Twelve flat vanes of a water turbine need a web that holds them to their hub. The vanes are 2.5 mm thick and 112 mm wide, stand radially between radii of 50 and 100 mm, and may be notched up to 20 mm deep from their inner edges. The hub is stainless steel, 52 mm across at the web's seat, with a shoulder behind it. The runner turns at 800 rpm in fire water with some grit. If it jams at full hose pressure, the jet pushes with about 740 N at a radius of 92 mm. Nothing may reach past the vanes' tips. One runner per machine, 20 machines a year.

A jammed runner gives 740 × 0.092 = 68 N m. At the hub's 26 mm radius that is 2.6 kN round a joint 163 mm long and 4 mm thick, or 4 MPa. Strength is no problem, so the disc is shaped for easy, true welding.

It is cut by laser from 4 mm stainless 304, which matches the hub for welding and doesn't rust when the turbine stands wet. The outside is 180 mm. Twelve open slots run in from the rim to a radius of 70 mm, 20 mm deep. Each vane, notched by the same depth, slides in from outside and stops at the right radius, so disc and vanes cross like a halved joint and space themselves without a jig.

The slots are 2.7 mm wide for the 2.5 mm vanes. The 52.2 mm centre hole slips over the hub up to its shoulder.

The model, in OpenSCAD:

```openscad
// Runner disc.

$fn = 360;

runner_hub_d = 52;
runner_disc = [180, 4];  // diameter, thickness
vanes = 12;
vane_r0 = 50;
vane_t = 2.5;
vane_slot = (vane_r0 + runner_disc[0] / 2) / 2;

module runner_disc() {
    linear_extrude(runner_disc[1])
        difference() {
            circle(d = runner_disc[0]);
            circle(r = runner_hub_d / 2 + 0.1);
            for (i = [0 : vanes - 1])
                rotate(i * 360 / vanes)
                    translate([vane_slot + 25, 0])
                        square([50, vane_t + 0.2], center = true);
        }
}

runner_disc();
```
